The front end of a liquid handler's Y arm needs a cap that closes it, steadies the lead screw and stops the Y carriage. Datum: the screw's axis at the arm's end face.

The arm is a channel open to the right, 61 mm high, from x -27.5 to 8.5, its left side bowed out by 3 mm. Inside, it is free from x -19.5 and ±22.5 mm high. Its lower wall has holes for countersunk M3 screws from below, at x -1, 10 and 21 mm in from the end; they reach 8 mm inside.

The lead screw's 5.5 mm journal runs from 6 mm inside to 2 mm outside the end face, in a bronze bush 10 mm across and 6 mm long.

The carriage must stop 27 mm inside. Its front covers x -7 to 6, ±21 mm high, and a nut stands out of it: its flange, 22 mm tall, by 6.5 mm with the screw heads, and its barrel, 10.2 mm across, by 13.5 mm. The motor pushes with up to 60 N.

It is in the user's view and is wiped with ethanol. 400 a year.

Three jobs go into one piece of milled 6061: a cover plate, a bush seat and a stop.

The plate is 6 mm thick and has the arm's outline, with a 1 mm bevel and a fine groove across its face. Behind it a boss reaches 4 mm into the arm. The 10 mm bush is pressed into a blind bore from behind, 7.5 mm deep. The bore leaves room past the screw's tip and still over 2 mm of closed face in front.

A tongue runs along the arm's floor to 27 mm inside, where it meets the carriage. It is 7.5 mm thick, so its top lies 15 mm below the axis and passes 4 mm under the nut. A stop at the axis would hit the nut first. The carriage touches it over 13 x 6 mm, so 60 N presses with 60 / 78 = 0.8 MPa.

The same tongue takes both M3 screws from below, threaded through its full thickness. So no screw shows in front.

The model, in build123d:

```python
"""End cap, as it sits on the arm: the origin lies on the screw's axis, 384 mm behind the arm's end face, and the front looks to -Y."""

from collections import namedtuple
from build123d import *

LEFT, RIGHT, FRONT, REAR, DOWN, UP = (Vector(v) for v in ((-1, 0, 0), (1, 0, 0), (0, -1, 0), (0, 1, 0), (0, 0, -1), (0, 0, 1)))
HANGING = (Align.CENTER, Align.CENTER, Align.MAX)
CUT = Mode.SUBTRACT
PITCH = {3: 0.5, 4: 0.7, 5: 0.8, 6: 1, 6.35: 0.907, 12: 1.5}
CORE = {3: 2.5, 4: 3.3, 5: 4.2, 6: 5, 6.35: 5.5, 12: 10.5}
CAP_HEAD = {3: 5.5, 4: 7, 5: 8.5}
SHEET = 1.52
BASE_W, BASE_D, BASE_H, BASE_T = 584, 536, 40, 2.66
FOOT_H = 12
FOOT_SEAT = 3.4
FEET = [(x, y) for x in (-273, 273) for y in (-220, 220)]
BASE = Pos(BASE_W / 2, BASE_D / 2, FOOT_H + BASE_H)
HOUSING = Pos(BASE_W / 2, 384, 330)
DEPTH = 142
BOTTOM = -126
INSIDE, UPRIGHT_T, LAND = 269, 19, 4
HALF_SPAN = INSIDE - LAND
DECK = BASE.position.Z - HOUSING.position.Z
SLOT_BOTTOM = -33
WEB = 89
WEB_T = 8
TROUGH = -8
SHELF, SHELF_FRONT = -43, 14
BEAM_BOTTOM, BEAM_REAR = SHELF - WEB_T, DEPTH - SHEET
X_AXIS, X_MOTOR_AT, X_BLOCK_T, X_RAIL_AT, X_SENSOR_AT = 54, -210, 12, 38, (-162, 22)
RAIL_SEAT = 0.5
X_SEAT = WEB + RAIL_SEAT
LOOP_Y = 117
CHAIN_AT = 25
BOARD_T = 1.6
DISPLAY_AT = (-230, -55)
DISPLAY_LIFT = 5
DISPLAY_HOLES = [(-28, 15), (28, 15)]
CONTROLLER_AT = (-120, 98)
CONTROLLER_LIFT = 10
CONTROLLER_HOLES = [(x, y) for x in (-75, 75) for y in (-36, 33)]
Z_CLIP_AT = (18, 29)
POWER_CLIP_AT = (90, 112)
Rail = namedtuple("Rail", "name length width height waist pitch hole head sink top gap block_w block_l steel_l along across m deep")
X_RAIL = Rail("15, standard", 450, 15, 15, 11, 60, 4.5, 7.5, 5.3, 28, 4.3, 34, 61.4, 39.4, 26, 26, 4, 5)
Y_RAIL = Rail("miniature 12, long", 350, 12, 8, 10, 25, 3.5, 6, 4.5, 13, 3, 27, 45.4, 32.4, 20, 20, 3, 3.5)
Z_RAIL = Rail("miniature 9, standard", 220, 9, 6.5, 7.4, 20, 3.5, 6, 3.5, 10, 2, 20, 28.9, 18.9, 10, 15, 3, 3)
Motor = namedtuple("Motor", "nema side length pitch lead screw torque amps cogging")  # cogging: N mm that the rotor's magnet holds without current
X_MOTOR = Motor(17, 42.3, 48, 31, 20, 481, 0.55, 2, 26)
Y_MOTOR = Motor(17, 42.3, 34, 31, 20, 394, 0.26, 1.3, 16)
Z_MOTOR = Motor(14, 35.2, 34, 26, 8, 253, 0.18, 0.8, 10)
NUT_PITCH = 16
NUT_FLANGE = 3.5
BUSH_D = 10
BUSH_L = 6
SENSOR_T = 7
SENSOR_PITCH = 16
SENSOR_LIFT = 5
CHAIN_OUTSIDE = (24, 15)
CHAIN_INSIDE = (15, 10)
CHAIN_R = 28
CHAIN_PITCH = 20
CHAIN_H, CHAIN_WALL = 2 * CHAIN_R + CHAIN_OUTSIDE[1], (CHAIN_OUTSIDE[1] - CHAIN_INSIDE[1]) / 2
Y_TRAVEL = 295
Z_TRAVEL = 125
ARM_X, ARM_Y = 220.5, 3
ARM = HOUSING * Pos(ARM_X, ARM_Y, 0)
ARM_L, ARM_H, ARM_WALL, ARM_LEFT, ARM_RIGHT, ARM_CROWN = 384, 61, 8, -27.5, 8.5, 3
ARM_WEB, ARM_ROOM = ARM_LEFT + ARM_WALL, ARM_H / 2 - ARM_WALL
Y_SEAT = ARM_WEB - RAIL_SEAT
FLANGE_LEFT = -45.5
FLANGE_RIGHT = 33
FLANGE_T = 8
CARRIAGE_BACK = X_SEAT - X_RAIL.top - ARM_Y
CAP_T, CAP_BOSS = 6, 4
Y_RAIL_AT = -179
Y_BLOCK_AT = -31.5
Y_SENSOR_AT = (-42, 18.4)
LOOP_ARM_X = -34.5
LOOP_ARM_TOP = TROUGH + CHAIN_H + SHEET
SLIDE = ARM * Pos(0, Y_BLOCK_AT, 0)
SLIDE_BACK, SLIDE_FRONT, SLIDE_H = Y_SEAT + Y_RAIL.top, -30.5, 42
DOVETAIL_ROOT = 16.5
DOVETAIL_HALF = 6
DOVETAIL_H = 3
JAW_FRONT = -22
CLAMP_X = 10
RAISE, LOWER = 30, 5
LOWEST = 80
Z_LEFT = -15
Z_SIDE = 51
Z_L = 389
Z_WALL = 3
Z_BACK = 46
Z_RIGHT, Z_CLAMP = Z_LEFT + Z_SIDE, 81
Z_ARM = SLIDE * Pos(DOVETAIL_ROOT - Z_LEFT, -Z_SIDE / 2, -Z_CLAMP)
Z_PORTS = [(-11, 4), (32, 4), (32, 47)]
Z_SCREW_AT, Z_RAIL_AT, Z_BLOCK_AT = (14.5, 27.5), (-1, 218), 259
TUBE_CLIP_AT = (28, 290)
PLATE_T = 8
MOTOR_PLATE = 328.5
Z_CAP_T = 4
RIB_FRONT = 4
RIB_BACK = 13.5
RIB_BOTTOM = 215
BODY_BOTTOM = 235
PIN_D = 4
PIN_PARK = (-8, 22)
MOUNT_FRONT = -9
Z_FOOT_T = 5
GUIDE_T = 4
TRAY = BASE * Pos(76, -94, 0)
STUD_SHOULDER = 4
LOCATOR_T = 2.28
LOCATOR_Z = SHEET + STUD_SHOULDER
LOCATOR_TOP = LOCATOR_Z + LOCATOR_T
BOTTLE_AT = (-13, 131)
BOTTLE_BAY = 80
DIVIDERS = [BOTTLE_AT[0] + k * BOTTLE_BAY for k in (-1, 0, 1)]
RINSE_AT = (-188, 123)
POST_PITCH = 17.5
DRAIN_AT = (RINSE_AT[0], RINSE_AT[1] + POST_PITCH)


def square(a, b):
    return [(u, v) for u in (-a / 2, a / 2) for v in (-b / 2, b / 2)]


def row(rail):
    count = int((rail.length - 10) // rail.pitch) + 1
    return [(k - (count - 1) / 2) * rail.pitch for k in range(count)]


Screws = namedtuple("Screws", "frame kind m length grip way points")
CAP, BUTTON, SUNK = "ISO4762", "ISO7380", "ISO10642"
BEAM_PORTS = [(22, -47), (73, -47), (WEB + WEB_T / 2, -24), (WEB + WEB_T / 2, 30)]
NUT_HOLES, SENSOR_HOLES = (-NUT_PITCH / 2, NUT_PITCH / 2), (-SENSOR_PITCH / 2, SENSOR_PITCH / 2)
PLATE_LEVELS = (RIB_BOTTOM - Z_TRAVEL - PLATE_T / 2, MOTOR_PLATE + PLATE_T / 2)
HEIGHT_STOPS = [(Z_LEFT - DOVETAIL_H, Z_SIDE / 2, Z_CLAMP + s * (SLIDE_H / 2 + CAP_HEAD[4] / 2 + way)) for s, way in ((-1, RAISE), (1, LOWER), (1, LOWEST))]
CHAIN_HOLES = (-15.3, 15.3)
CLIP_T, CLIP_REACH = 2.4, 11
SCREWS = {
    "Foot screw": Screws(BASE, CAP, 5, 12, FOOT_SEAT, DOWN, [(x, y, -BASE_H) for x, y in FEET]),
    "Upright screw": Screws(HOUSING, CAP, 5, 16, BASE_T, DOWN, [(s * (INSIDE + UPRIGHT_T / 2), y, DECK) for s in (-1, 1) for y in (4, 66, 128)]),
    "Left beam screw": Screws(HOUSING, SUNK, 4, 35, UPRIGHT_T + LAND, LEFT, [(-HALF_SPAN, y, z) for y, z in BEAM_PORTS]),
    "Right beam screw": Screws(HOUSING, SUNK, 4, 35, UPRIGHT_T + LAND, RIGHT, [(HALF_SPAN, y, z) for y, z in BEAM_PORTS]),
    "X rail screw": Screws(HOUSING, CAP, 4, 16, X_RAIL.height - X_RAIL.sink, FRONT, [(X_RAIL_AT + x, X_SEAT, 0) for x in row(X_RAIL)]),
    "X sensor screw": Screws(HOUSING, CAP, 3, 16, SENSOR_LIFT + SENSOR_T, FRONT, [(X_SENSOR_AT[0] + x, WEB, X_SENSOR_AT[1]) for x in SENSOR_HOLES]),
    "Motor block screw": Screws(HOUSING, CAP, 4, 16, WEB_T, DOWN, [(X_MOTOR_AT + X_BLOCK_T / 2, X_AXIS + y, SHELF) for y in (-14, 14)]),
    "X motor screw": Screws(HOUSING, CAP, 3, 12, 8, RIGHT, [(X_MOTOR_AT, X_AXIS + y, z) for y, z in square(X_MOTOR.pitch, X_MOTOR.pitch)]),
    "Upper cover screw": Screws(HOUSING, BUTTON, 4, 6, SHEET, REAR, [(x, BEAM_REAR, Z_CLIP_AT[1]) for x in (-240, -100, 130, 240)]),
    "Z clip screw": Screws(HOUSING, BUTTON, 4, 8, SHEET + CLIP_T, REAR, [(Z_CLIP_AT[0] - CLIP_REACH, BEAM_REAR, Z_CLIP_AT[1])]),
    "Panel screw": Screws(HOUSING, BUTTON, 4, 6, SHEET, REAR, [(x, BEAM_REAR, z) for x in (-240, 240) for z in (4, -38)]),
    "Lower cover screw": Screws(HOUSING, BUTTON, 3, 6, SHEET, DOWN, [(x, DEPTH - 13, BOTTOM + SHEET) for x in (-240, 0, 240)]),
    "Ledge screw": Screws(HOUSING, BUTTON, 3, 6, SHEET, UP, [(x, SHELF_FRONT + WEB_T / 2, SLOT_BOTTOM - SHEET) for x in (-120, 0, 120)]),
    "Fixed chain screw": Screws(HOUSING, CAP, 3, 6, CHAIN_WALL, UP, [(CHAIN_AT - CHAIN_PITCH / 2, LOOP_Y + y, TROUGH) for y in CHAIN_HOLES]),
    "Power clip screw": Screws(HOUSING, BUTTON, 4, 8, CLIP_T, DOWN, [(POWER_CLIP_AT[0], POWER_CLIP_AT[1] + CLIP_REACH, BEAM_BOTTOM)]),
    "Controller screw": Screws(HOUSING, CAP, 3, 6, BOARD_T, DOWN, [(CONTROLLER_AT[0] - x, CONTROLLER_AT[1] + y, BEAM_BOTTOM - CONTROLLER_LIFT) for x, y in CONTROLLER_HOLES]),
    "Display screw": Screws(HOUSING, BUTTON, 3, 5, BOARD_T, FRONT, [(DISPLAY_AT[0] + x, SHELF_FRONT - DISPLAY_LIFT, DISPLAY_AT[1] + z) for x, z in DISPLAY_HOLES]),
    "X block screw": Screws(ARM, CAP, 4, 12, 7.5, FRONT, [(x, CARRIAGE_BACK, z) for x, z in square(X_RAIL.along, X_RAIL.across)]),
    "X nut screw": Screws(ARM, CAP, 3, 10, NUT_FLANGE, LEFT, [(FLANGE_LEFT, X_AXIS - ARM_Y, z) for z in NUT_HOLES]),
    "Loop arm screw": Screws(ARM, BUTTON, 3, 8, SHEET, UP, [(LOOP_ARM_X, y, ARM_H / 2) for y in (22, 34)]),
    "Moving chain screw": Screws(ARM, CAP, 3, 6, CHAIN_WALL, DOWN, [(LOOP_ARM_X, LOOP_Y - ARM_Y + y, LOOP_ARM_TOP - SHEET) for y in CHAIN_HOLES]),
    "Flange screw": Screws(ARM, CAP, 4, 12, 3.8, FRONT, [(x, FLANGE_T, z) for x in (FLANGE_LEFT + 9, FLANGE_RIGHT - 5.5) for z in (-25, 25)]),
    "Y motor screw": Screws(ARM, CAP, 3, 8, 4, FRONT, [(x, FLANGE_T, z) for x, z in square(Y_MOTOR.pitch, Y_MOTOR.pitch)]),
    "Arm screw": Screws(ARM, CAP, 4, 20, FLANGE_T, REAR, [(x, 0, s * (ARM_H - ARM_WALL) / 2) for x in (-17, 3.5) for s in (-1, 1)]),
    "Y rail screw": Screws(ARM, CAP, 3, 8, Y_RAIL.height - Y_RAIL.sink, RIGHT, [(Y_SEAT, Y_RAIL_AT + y, 0) for y in row(Y_RAIL)]),
    "Y sensor screw": Screws(ARM, CAP, 3, 10, SENSOR_T, RIGHT, [(ARM_WEB, Y_SENSOR_AT[0] + y, Y_SENSOR_AT[1]) for y in SENSOR_HOLES]),
    "End cap screw": Screws(ARM, SUNK, 3, 16, ARM_WALL, DOWN, [(-1, y - ARM_L, -ARM_ROOM) for y in (10, 21)]),
    "Y block screw": Screws(SLIDE, CAP, 3, 8, 5, RIGHT, [(SLIDE_BACK, y, z) for y, z in square(Y_RAIL.along, Y_RAIL.across)]),
    "Y nut screw": Screws(SLIDE, CAP, 3, 10, NUT_FLANGE, FRONT, [(0, SLIDE_FRONT, z) for z in NUT_HOLES]),
    "Clamp screw": Screws(SLIDE, CAP, 4, 25, -DOVETAIL_HALF - JAW_FRONT, FRONT, [(CLAMP_X, -DOVETAIL_HALF, 0)]),
    "Height stop screw": Screws(Z_ARM, CAP, 4, 6, 0, LEFT, HEIGHT_STOPS[:2]),
    "Z rail screw": Screws(Z_ARM, CAP, 3, 8, Z_RAIL.height - Z_RAIL.sink, FRONT, [(Z_RAIL_AT[0], Z_BACK, Z_RAIL_AT[1] + z) for z in row(Z_RAIL)]),
    "Z block screw": Screws(Z_ARM, CAP, 3, 25, Z_BACK - Z_RAIL.top - RIB_BACK, FRONT, [(Z_RAIL_AT[0] + x, Z_BACK - Z_RAIL.top, Z_BLOCK_AT + z) for x, z in square(Z_RAIL.across, Z_RAIL.along)]),
    "Z nut screw": Screws(Z_ARM, CAP, 3, 10, NUT_FLANGE, DOWN, [(Z_SCREW_AT[0] + x, Z_SCREW_AT[1], BODY_BOTTOM) for x in NUT_HOLES]),
    "Z motor screw": Screws(Z_ARM, CAP, 3, 8, 4.5, DOWN, [(Z_SCREW_AT[0] + x, Z_SCREW_AT[1] + y, MOTOR_PLATE + PLATE_T) for x, y in square(Z_MOTOR.pitch, Z_MOTOR.pitch)]),
    "Plate side screw": Screws(Z_ARM, SUNK, 3, 8, Z_WALL, RIGHT, [(Z_RIGHT - Z_WALL, Z_SCREW_AT[1] + y, z) for z in PLATE_LEVELS for y in (-7, 7)]),
    "Plate rear screw": Screws(Z_ARM, SUNK, 3, 10, Z_SIDE - Z_BACK, REAR, [(-5, Z_BACK, z) for z in PLATE_LEVELS]),
    "Stop pin": Screws(Z_ARM, CAP, PIN_D, 50, 0, UP, [(*PIN_PARK, Z_L + Z_CAP_T)]),
    "Tube clip screw": Screws(Z_ARM, BUTTON, 3, 6, CLIP_T, RIGHT, [(Z_RIGHT, TUBE_CLIP_AT[0], TUBE_CLIP_AT[1] - CLIP_REACH)]),
    "Z cap screw": Screws(Z_ARM, SUNK, 3, 10, Z_CAP_T, UP, [(x, y, Z_L) for x, y in Z_PORTS]),
    "Z foot screw": Screws(Z_ARM, SUNK, 3, 12, Z_FOOT_T, DOWN, [(x, y, 0) for x, y in Z_PORTS]),
    "Guide foot screw": Screws(Z_ARM, SUNK, 3, 8, GUIDE_T, DOWN, [(x, y, -Z_FOOT_T) for x, y in ((-11, -7), (10, -21), (16, -4.5), (31, -4.5))]),
    "Mount screw": Screws(Z_ARM, CAP, 3, 16, 9.5, FRONT, [(0, RIB_FRONT, z) for z in (247, 270)]),
    "Holder screw": Screws(Z_ARM, CAP, 4, 30, 21.5, DOWN, [(0, MOUNT_FRONT / 2, RIB_BOTTOM)]),
    "Divider screw": Screws(TRAY, BUTTON, 3, 8, 2 * SHEET, UP, [(x + 9, BOTTLE_AT[1] + y, LOCATOR_TOP) for x in DIVIDERS for y in (-24, 24)]),
    "Post screw": Screws(TRAY, BUTTON, 5, 25, LOCATOR_T, DOWN, [(x, y, LOCATOR_TOP) for x, y in (RINSE_AT, DRAIN_AT)]),
}


def block(x, y, z, mode=Mode.ADD):
    with Locations((min(x), min(y), min(z))):
        Box(*(abs(b - a) for a, b in (x, y, z)), align=Align.MIN, mode=mode)


def drill(way, points, d, depth):
    """Holes into a face that looks along way."""
    with Locations(*[Plane(p, z_dir=way) for p in points]):
        Cylinder(d / 2, depth, align=HANGING, mode=CUT)


def thread(way, points, m, depth):
    drill(way, points, m, depth)
    drill(way, points, CORE[m], depth + 2 * PITCH[m])


def seats(name, lift=0, frame=None):
    """A set of screws' points, moved toward the heads, in their own frame or another."""
    s = SCREWS[name]
    shift = s.frame.position - (frame or s.frame).position
    return [Vector(p) + shift + s.way * lift for p in s.points]


def tap(name, through=0, frame=None):
    s = SCREWS[name]
    thread(s.way, seats(name, 0, frame), s.m, through or s.length - s.grip + 1.5 * PITCH[s.m])


def arm_outline():
    with BuildSketch() as outline:
        with BuildLine():
            crown = ThreePointArc((ARM_LEFT + ARM_CROWN, ARM_H / 2), (ARM_LEFT, 0), (ARM_LEFT + ARM_CROWN, -ARM_H / 2))
            Polyline(crown @ 1, (ARM_RIGHT, -ARM_H / 2), (ARM_RIGHT, ARM_H / 2), crown @ 0)
        make_face()
        fillet(outline.vertices(), 2)
    return outline.sketch


CAP_BEVEL, CAP_GROOVE = 1, (0.8, 0.3)

face = -ARM_L - CAP_T
with BuildPart() as cap:
    extrude(Plane.XZ.offset(ARM_L) * arm_outline(), CAP_T, dir=FRONT)
    chamfer(cap.edges().group_by(Axis.Y)[0], CAP_BEVEL)
    block((ARM_LEFT, ARM_RIGHT), (face, face + CAP_GROOVE[1]), (-CAP_GROOVE[0] / 2, CAP_GROOVE[0] / 2), CUT)
    block((-9, 7), (-ARM_L, CAP_BOSS - ARM_L), (-ARM_ROOM, 9))
    block((-9, 7), (-ARM_L, Y_BLOCK_AT + SLIDE_FRONT - Y_TRAVEL), (-ARM_ROOM, -15))  # the front stop
    drill(REAR, [(0, CAP_BOSS - ARM_L, 0)], BUSH_D, BUSH_L + 1.5)
    tap("End cap screw", ARM_ROOM - 15)

result = cap.part
```
